- Sits on a gimbal motor's shaft between two 6804 ball bearings and sets their preload.
- Shaft: 19.98 mm.
- Bearings: inner rings 23.8 mm outside, outer rings 24.3 mm inside. The outer rings rest on both ends of a housing shoulder 16 mm long.
- A fine-threaded nut draws the inner rings together until they stop on this part.
- The pair has 0.07 mm of end play in all. The camera must not rattle, yet the drive has to turn freely, so aim for 0.01 mm beyond zero play.
- 400 a year.

The length is what matters. If it equalled the 16 mm shoulder, all the end play would remain. Shortened by 0.07 + 0.01 = 0.08 mm, to 15.92 mm, it lets the nut take up the play and add a slight preload, and then stops it. The assembler can tighten the nut firmly without judging the feel.

A hundredth is more than I would ask of a parting tool, so the spacer is turned from 6061-T6 tube and then ground to length.

The outside is 23.6 mm. That covers nearly the whole face of the inner rings and stays clear of the outer ones, which do not turn with it. The bore is 20.1 mm, so it slides over the shaft without locating on it. This leaves a 1.75 mm wall, with 120 mm² to carry the nut's force.

CAD program (CadQuery, mm):

```python
"""Bearing spacer. Lies between the inner rings."""

import cadquery as cq

SHAFT_D = 20
BEARING_GAP = 4
DRIVE_TAIL = 12
PRELOAD = 0.08  # the spacer is ground shorter than the housing's shoulder by the bearings' end play and 0.01

length = BEARING_GAP + DRIVE_TAIL - PRELOAD

result = (
    cq.Workplane("XY")
    .circle(11.8)
    .circle(SHAFT_D / 2 + 0.05)
    .extrude(length)
)
```
